Pulled out of a circuit breaker's front panel, this tab takes a padlock and blocks the pawl that must swing before the breaker can be moved.

Datum in mm: y rearward from the panel's face, z up from the shelf.
- Shackle: any from 5 to 8. Round the tab, the panel is hollowed 5 deep.
- Panel slot: 4.5 wide, z 5.8 to 36.2. A sheet at y 40 to 43 has a 4.5 slot from z 13.8 up, open at the top; the tab goes in there from above, before the panel.
- The pawl's finger, z 3.1 to 7.1, ends at y 95.5. It stands 4.4 beside a fixed 4 mm pin at y 92. To free the breaker it swings toward the pin; between positions it stays over by about 1.2, its end then at y 97.5, and no padlock may fit.
- A pin above, at y 88, has its underside at z 36.5.
- The floor below, a sheet on the shelf, has its top at z 3.
- Another part moves behind y 106.
- Pulled by fingers; must not come out. 20,000 a year.

All the work happens in one plane, so the tab is a flat 4 mm moulding that slides in the two slots. PC-ABS V0 is enough for finger forces, and matches a flame-retardant front.

It pulls out 12 mm. Its window, 8.5 by 22 mm, then stands just clear of the hollow and takes an 8 mm shackle.

A foot at the rear comes forward between the pawl's finger and the fixed pin, with 0.2 mm at each side. The finger can only squeeze it against the pin, not bend it. A 5 mm shackle lets the tab slip back 3.5 mm, but the foot still overlaps the finger by 3.8 mm.

Between positions the finger stands in the foot's way. The tab then stops after about 3 mm, with the window still hidden.

Steps in the lower edge meet the sheet at both ends of the travel, so the tab stays captive. The pin above, 0.5 mm clear, keeps the foot down.

CAD program (CadQuery, mm):

```python
"""Padlock tab, pushed in. It is drawn lying flat: X is the brief's y, Y is its z, and Z runs across the tab's thickness."""

import cadquery as cq

BASE_T = 3
BASE_FRONT = 40
HOLLOW_DEEP = 5
TAB_X = -54
TAB_TRAVEL = 12
TAB_GUIDE = (TAB_X - 4.2, 92)  # place across the panel, and the brief's y, of the fixed pin that backs the tab
TAB_TOP = 36

stop, toe, heel = BASE_FRONT + BASE_T + TAB_TRAVEL, TAB_GUIDE[1] + TAB_TRAVEL - 3.8, TAB_GUIDE[1] + TAB_TRAVEL + 1.5

# over the last half of its pull, its foot stands between the pawl's finger and a pin
tab = (
    cq.Workplane("XY")
    .polyline([
        (-1, 6), (BASE_FRONT, 6), (BASE_FRONT, 14), (stop, 14), (stop, 8), (stop + 5, 8), (stop + 9, 14),
        (toe - 6, 14), (toe, 8), (toe, 3.5), (heel, 3.5), (heel, TAB_TOP), (-1, TAB_TOP),
    ])
    .close()
    .extrude(4)
    .edges("|Z and <X").fillet(0.8)
    .edges("|Z and >(1, 1, 0)").fillet(3)
)

window = (
    cq.Workplane("XY", origin=(TAB_TRAVEL - 3.5, 10, 0))
    .box(HOLLOW_DEEP + 3.5, 22, 4, centered=False)
    .edges("|Z").fillet(3.5)
)

result = tab.cut(window)
```
